- Lid for a circuit board's housing on the side of a larger box. It comes off outward, with one screw, while the site's wiring stays connected.
- Origin: on the box's wall. x toward the front, y up, z out (mm).
- It closes over a sheet-metal base 145.6 wide and 38 deep, from y = −84.3 to 85.3.
- On each side of the base, at y = 0, z = 8.5, a 3 mm pin sticks out 4.8.
- An M3 nut is fixed in the base's top wall at x = 0, z = 12.5.
- Seven light posts, 2.9 across, end at z = 42.5. They stand at x = −65, 9.5 apart, centred on y = 13.
- A cable fitting with a 27 mm hub leaves the base's front side at y = −64.5, z = 20.
- Indoors, warm, finger-proof. 600 a year.

The lid is a five-sided pan, 149 × 173 mm, that slides over the base with 0.5 mm of play at the sides. Its top wall rests on the base's, so the base carries it. The face is at z = 42.5, level with the light posts, and the rim stops 0.5 mm short of the box's wall so that it can't bind there.

Slots, 3.5 mm wide and open toward the wall, slide over the two pins and stop the lid from lifting or dropping. One M3 screw through the top wall then keeps it from sliding out.

The cable fitting stays where it is, so the front side has an open notch, 28.5 mm wide, that clears the 27 mm hub by 0.75 mm a side. Seven 4.5 mm holes show the lamps.

It is 1.2 mm galvanised sheet, turret punched and folded. The corners are relieved and left unwelded; the gaps are far too small for a finger.

The part in OpenSCAD (millimetres):

```openscad
// Board cover.

$fn = 96;

TG = 1.2;
BEND_R = 2;
CORNER_GAP = 0.15;
CLEAR_3 = 3.4;
PLAY = 0.5;
SLOT_W = 3.5;
SLOT_OVER = 1;
HOUSING_W = 149;
HOUSING_H = 173;
HOUSING_D = 42.5;
HOUSING_PIN = 8.5;
HOUSING_SCREW = 12.5;
ENTRY_AT = [-64.5, 20];
ENTRY_NOTCH = 28.5;
BOARD_AT = [-5, 13];
BOARD_HOLES = [120, 84];
LAMPS = 7;
LAMP_PITCH = 9.5;
LAMP_HOLE = 4.5;
LAMP_X = -BOARD_HOLES[0] / 2;
EPS = 0.01;

module bend_profile(w, depth, r) {
    hull() {
        for (x = [-1, 1])
            translate([x * (w / 2 - r), -r])
                circle(r);
        translate([-w / 2, -depth])
            square([w, depth / 2]);
    }
}

module block(w, h, depth, inset) {
    r = BEND_R + TG - inset;
    translate([0, 0, -inset])
        intersection() {
            rotate([90, 0, 0])
                linear_extrude(height = h + 2 * EPS, center = true)
                    bend_profile(w - 2 * inset, depth, r);
            rotate([90, 0, 90])
                linear_extrude(height = w + 2 * EPS, center = true)
                    bend_profile(h - 2 * inset, depth, r);
        }
}

// Galvanised sheet on z = 0 with four walls folded down; the corners are relieved and left unwelded.
module tray(w, h, depth) {
    bend_relief = 2 * (BEND_R + TG);
    wall_gap = 2 * (TG + CORNER_GAP);
    difference() {
        block(w, h, depth, 0);
        block(w, h, depth, TG);
        for (x = [-w / 2, w / 2], y = [-h / 2, h / 2])
            translate([x, y, 0]) {
                cube(bend_relief, center = true);
                translate([-wall_gap / 2, -wall_gap / 2, -depth - EPS])
                    cube([wall_gap, wall_gap, depth + EPS]);
            }
    }
}

module lamp_holes() {
    for (i = [0 : LAMPS - 1])
        translate([
            BOARD_AT[0] + LAMP_X,
            BOARD_AT[1] + (i - (LAMPS - 1) / 2) * LAMP_PITCH,
            HOUSING_D - 2 * TG
        ])
            cylinder(h = 2 * TG + EPS, d = LAMP_HOLE);
}

module screw_hole() {
    translate([0, HOUSING_H / 2 + EPS, HOUSING_SCREW])
        rotate([90, 0, 0])
            cylinder(h = 2 * TG + EPS, d = CLEAR_3);
}

// Upright slot, its round ends centred at z = -reach and z = reach
module slot(reach, width) {
    hull()
        for (y = [-reach, reach])
            translate([0, y])
                circle(d = width);
}

module pin_slots() {
    rotate([90, 0, 90])
        linear_extrude(height = 2 * HOUSING_W, center = true)
            slot(HOUSING_PIN + SLOT_OVER, SLOT_W);
}

module entry_notch() {
    translate([0, ENTRY_AT[0], 0])
        rotate([90, 0, 90])
            linear_extrude(height = HOUSING_W)
                slot(ENTRY_AT[1], ENTRY_NOTCH);
}

difference() {
    translate([0, 0, HOUSING_D])
        tray(HOUSING_W, HOUSING_H, HOUSING_D - PLAY);
    lamp_holes();
    screw_hole();
    pin_slots();
    entry_notch();
}
```
